Grippers and weld guns bolt to the last moving part of a heavy robot. This part adapts the final reducer to the standard tool pattern.

- Tool side, to ISO 9409-1-125-6-M10: 160 mm outside, 80 mm recess, six M10 on a 125 circle, one 10 mm pin hole.
- Reducer side, measured back from the tool face: the output's end face lies at 20 mm, with a spigot of 117.98 mm. It has twelve M8 threads on a 100 circle, every 30° starting 15° from a tool hole. An 8 mm locating pin stands 8 mm proud on that circle, 30° from a tool hole.
- The reducer's fixed case begins at 27 mm and must not be touched.
- Load: 165 kg, giving up to 921 N m about an axis 215 mm behind the tool face and 461 N m about the flange's own axis.
- A 5 mm gauge pin in the rim must find the zero position.
- 3,000 a year; tools are changed often.

Both faces and both centring diameters must run true to each other, so the part is a turned disc. C45 gives the M10 threads strength for repeated tool changes. Blackening protects it without building up on the fits.

The disc is 24 mm thick. Its rear has a recess 118 mm wide and 4 mm deep that drops over the reducer's spigot, and it stops 3 mm short of the fixed case. The front has the 80 mm recess, 8 mm deep, and a 40 mm bore lightens the middle.

The reducer screws enter from the tool side. Their heads sit in 15 mm counterbores, 9 mm deep, below the tool face. The 15° offset leaves 6.7 mm of metal between a counterbore and the nearest tool thread; in line, the two would meet.

Taking the whole 921 N m, the most loaded screw pulls 4 × 921 / (12 × 0.1) = 3.1 kN. The tool threads are blind, 14 mm deep; their drill points end 19.3 mm from the tool face, still in metal. If they ran right through, a tool screw that reached in more than 20 mm would strike the rim of the reducer's output, which covers 1.5 mm of each thread's width; at 27 mm it would meet the fixed case and could jam the axis. A 5 mm hole in the rim takes the zero gauge.

The model, in CadQuery:

```python
"""Tool flange. Levels run along z toward the tool, from the axis 215 mm behind the tool face; that face is at 215."""

import math
import cadquery as cq


def polar(r, angle, centre=(0, 0)):
    return centre[0] + r * math.cos(math.radians(angle)), centre[1] + r * math.sin(math.radians(angle))


PITCH = {4: 0.7, 5: 0.8, 6: 1, 8: 1.25, 10: 1.5, 12: 1.75, 16: 2, 20: 2.5}
TAP_DRILL = {4: 3.3, 5: 4.2, 6: 5, 8: 6.8, 10: 8.5, 12: 10.2, 16: 14, 20: 17.5}
CLEARANCE = {4: 4.5, 5: 5.5, 6: 6.6, 8: 9, 10: 11, 12: 13.5, 16: 17.5}
HEAD = {4: 7, 5: 8.5, 6: 10, 8: 13, 10: 16, 12: 18, 16: 24}  # ISO 4762, all of class 12.9
TAP_RUN = 2.5  # pitches drilled past a thread; the threads of the reducer screws are degreased and take locking compound
DRILL_POINT = 0.5 / math.tan(math.radians(70))  # of the diameter
LEAD_IN = 0.5
CLOCK_PIN, ZERO_HOLE = (8, 16), (5, 6)  # ISO 8752 spring pin, diameter and length; diameter and depth
HAND_LENGTH = 215


def drill(places, d, deep):
    """Holes with their drill points; the normal of the workplane points out of the metal."""
    tool = (
        cq.Workplane("XZ")
        .polyline([(0, 0.5), (d / 2, 0.5), (d / 2, -deep), (0, -deep - DRILL_POINT * d)])
        .close()
        .revolve(360, (0, 0, 0), (0, 1, 0))
        .val()
    )
    return places.eachpoint(lambda place: tool.moved(place), useLocalCoordinates=True)


tool_face = cq.Workplane("XY", origin=(0, 0, HAND_LENGTH))

# ISO 9409-1-125-6-M10
flange = (
    cq.Workplane("XY", origin=(0, 0, 191))
    .circle(159.97 / 2)
    .circle(40 / 2)
    .extrude(HAND_LENGTH - 191)
    .cut(cq.Workplane("XY", origin=(0, 0, 191)).circle(118 / 2).extrude(195 - 191))
    .cut(cq.Workplane("XY", origin=(0, 0, 207)).circle(80 / 2).extrude(HAND_LENGTH - 207))
)
flange = flange.edges(cq.selectors.RadiusNthSelector(0)).chamfer(LEAD_IN)
flange = flange.faces("<Z or >Z").edges().chamfer(LEAD_IN)

# carrier screws and tool threads
flange = (
    flange.faces(">Z")
    .workplane(origin=(0, 0, HAND_LENGTH))
    .polarArray(100 / 2, 15, 360, 12)
    .cboreHole(CLEARANCE[8], HEAD[8] + 2, 9)
    .polarArray(125 / 2, 0, 360, 6)
    .hole(10, HAND_LENGTH - 201)
)

# blind threads keep a long tool screw off the reducer
tool_holes = drill(
    tool_face.polarArray(125 / 2, 0, 360, 6), TAP_DRILL[10], HAND_LENGTH - 201 + TAP_RUN * PITCH[10]
)
pin = drill(tool_face.pushPoints([polar(125 / 2, 90)]), 10, HAND_LENGTH - 203 + 0.5)

# for the spring pin that clocks a bolted face; it stands on the bolt circle
carrier_face = cq.Workplane(cq.Plane(origin=(*polar(100 / 2, 30), 195), xDir=(1, 0, 0), normal=(0, 0, -1)))
carrier_pin = drill(carrier_face.pushPoints([(0, 0)]), CLOCK_PIN[0], CLOCK_PIN[1] / 2 + 1 + 0.5)

# one on each side of a joint: a two-pin gauge drops into both when the axis stands at zero
rim = cq.Workplane(cq.Plane(origin=(-80, 0, 197), xDir=(0, 1, 0), normal=(-1, 0, 0)))
zero = drill(rim.pushPoints([(0, 0)]), ZERO_HOLE[0], ZERO_HOLE[1] + 0.5)

result = flange.cut(tool_holes).cut(pin).cut(carrier_pin).cut(zero)
```
